At the closed end of a twin-piston rotary table, air at 0.6 MPa has to change sides, and this cover takes it across. Seen from outside, with y from the centreline and z from the base, 3 mm passages arrive at y ±32.5, z 37.5. The left one must feed the right-hand bore at y 10.5, z 26.5, and the right one the left-hand bore at y -13, z 15, without mixing. A 3 mm plate with holes at those four points covers the crossing, held by M3 screws at (16.5, 26.5) and (-19, 15). Under it lies a rubber seal 2 mm thick and 1.6 mm wide; over it a gasket 2.5 mm thick, 75 x 35.7 mm overall. The body's end is 80 x 46 mm, with 25 mm bores centred at y ±19, z 22, M5 screws at y ±14, z 40.5 and y ±31, z 6 and 4.3 mm sensor grooves centred at y ±37.7, z 14.5 and 29.5. Build rate is 3,000 a year.

Both crossings can lie at one level if one route goes round the other, so no cross-drillings or plugs are needed. The upper channel runs across at z 26.5. The other drops at y 27.5, outside the first one's end, and returns at z 15. Both are 3 mm wide and 3 mm deep and open to the inner face, which suits milling from 6061-T6 bar.

The recess is 4.9 mm deep: 3 mm for the plate and 1.9 mm for the gasket, which is squeezed by 24%. A groove 2.5 mm wide and 1.6 mm deep follows each channel, 3.75 mm from its centreline, and leaves a 1 mm wall beside the channel. It squeezes the 2 mm seal by 20%. Each loop also takes in the plate screw that lies in its own bore's air, so a leak along that thread joins nothing new.

At 15.5 mm thick, the cover keeps 7.6 mm of metal behind the channels. Notches in the sides leave the sensor grooves open.

The model, in CadQuery:

```python
"""Far cover. Here x runs across from the centreline, y up from the body's base, and z outward from the inner face."""

from math import atan2, degrees, hypot
import cadquery as cq

PITCH = {2.5: 0.45, 3: 0.5, 4: 0.7, 5: 0.8, 6: 1, 8: 1.25, 12: 1.75}
WIDTH = 80
HEIGHT = 46
EDGE = 1
BORE_Y = 19
BORE_Z = 22
AIR, AIR_Y, AIR_Z = 3, 32.5, 37.5  # lengthwise air passages
GROOVE_Y = 37.7
GROOVE_ZS = (29.5, 14.5)
COVER_T, NOTCH_W = 15.5, 4.4
SET_BACK = 0.3  # above the base, so that only the body bears on the machine
COVER_HOLE = 5.3
COVER_BORE = 9.4
COVER_SINK = 5.5
COVER_SCREWS = [(side * y, z) for y, z in ((14, 40.5), (31, 6)) for side in (-1, 1)]
BORES = [(side * BORE_Y, BORE_Z) for side in (-1, 1)]
PASSAGES = [(side * AIR_Y, AIR_Z) for side in (-1, 1)]
GASKET_SEAT = 1.9
GASKET_BEAD = 2.2
GASKET_BORE = 26
GASKET_LOBE = 10
GASKET_WAIST = 26
GASKET_FILLET = 3
GASKET_PLAY = 0.4  # leaves the beads room to spread
PLATE_T = 3
PLATE_M = 3
PLATE_THREAD = 6.5
FAR_RECESS = GASKET_SEAT + PLATE_T
DUCT_DEPTH = 3
HIGH_Z = 26.5
LOW_Z = 15
DOWN_Y = 27.5
CROSSINGS = [[PASSAGES[0], (-23, HIGH_Z), (10.5, HIGH_Z)],  # each passage to the other bore
             [PASSAGES[1], (DOWN_Y, 31.75), (DOWN_Y, 19.5), (23, LOW_Z), (-13, LOW_Z)]]
PLATE_SCREWS = [(16.5, HIGH_Z), (-BORE_Y, LOW_Z)]
LOOPS = [[*route, screw] for route, screw in zip(CROSSINGS, PLATE_SCREWS)]  # each screw lies within the seal of its own bore's air
LOOP_R = 3.75
LOOP_GROOVE = 2.5
TIE_Z = (HIGH_Z + LOW_Z) / 2
LOOP_SEAT = 1.6


def core(d, pitch=None):
    """Tap drill of a thread."""
    return round(d - (pitch or PITCH[d]) - 0.001, 1)


def drill_depth(d, thread, pitch=None):
    """The drilled hole goes on past the thread, for the tap's lead."""
    return round(thread + 1.5 * (pitch or PITCH[d]) + 0.15, 1)


def tapped_holes(points, base, d, thread, pitch=None):
    """Threads and tap drills, rising from the given height."""
    plane = cq.Workplane("XY", origin=(0, 0, base))
    threads = plane.pushPoints(points).circle(d / 2).extrude(thread)
    drills = plane.pushPoints(points).circle(core(d, pitch) / 2).extrude(drill_depth(d, thread, pitch))
    return threads.union(drills)


def slot(start, end, width, depth):
    """A round-ended slot between two centres."""
    dx, dy = end[0] - start[0], end[1] - start[1]
    return (
        cq.Workplane("XY")
        .center((start[0] + end[0]) / 2, (start[1] + end[1]) / 2)
        .slot2D(hypot(dx, dy) + width, width, degrees(atan2(dy, dx)))
        .extrude(depth)
    )


def ducts(routes, depth, width=AIR):
    plan = cq.Workplane("XY")
    for route in routes:
        for start, end in zip(route, route[1:]):
            plan = plan.union(slot(start, end, width, depth))
    return plan


def loops(width, depth):
    """A loop round each crossing, and the tie between the two."""
    tie = cq.Workplane("XY").center(0, TIE_Z).rect(width, LOOP_R).extrude(depth)
    return (
        ducts(LOOPS, depth, 2 * LOOP_R + width)
        .cut(ducts(LOOPS, depth, 2 * LOOP_R - width))
        .union(tie)
    )


def gasket_outline(depth, grow=0):
    """A band round both bores, with a lobe round each air passage."""
    band = GASKET_BORE / 2 + GASKET_BEAD + grow
    outline = (
        cq.Workplane("XY", origin=(0, BORE_Z, 0))
        .rect(2 * BORE_Y, GASKET_WAIST + 2 * grow)
        .extrude(depth)
        .union(cq.Workplane("XY").pushPoints(BORES).circle(band).extrude(depth))
    )
    for bore, passage in zip(BORES, PASSAGES):
        outline = outline.union(slot(bore, passage, GASKET_LOBE + 2 * grow, depth))

    def hollow(edge):
        c = edge.Center()
        return hypot(abs(c.x) - BORE_Y, c.y - BORE_Z) < band + 1 and abs(c.y - BORE_Z) > 1

    return outline.edges("|Z").filter(hollow).fillet(GASKET_FILLET - grow)


# switch notches and screw holes
cover = (
    cq.Workplane("XY", origin=(0, SET_BACK, 0))
    .box(WIDTH, HEIGHT - SET_BACK, COVER_T, centered=(True, False, False))
    .edges("|Z and <Y")
    .chamfer(EDGE)
    .faces(">Z")
    .workplane(origin=(0, 0, 0))
    .pushPoints([(side * WIDTH / 2, z) for z in GROOVE_ZS for side in (-1, 1)])
    .slot2D(WIDTH - 2 * GROOVE_Y + NOTCH_W, NOTCH_W)
    .cutThruAll()
    .pushPoints(COVER_SCREWS)
    .cboreHole(COVER_HOLE, COVER_BORE, COVER_SINK)
)

# gasket recess, air channels, seal grooves and plate screws
cover = (
    cover.cut(gasket_outline(FAR_RECESS, GASKET_PLAY))
    .cut(ducts(CROSSINGS, FAR_RECESS + DUCT_DEPTH))
    .cut(loops(LOOP_GROOVE, FAR_RECESS + LOOP_SEAT))
    .cut(tapped_holes(PLATE_SCREWS, FAR_RECESS, PLATE_M, PLATE_THREAD))
)

result = cover
```
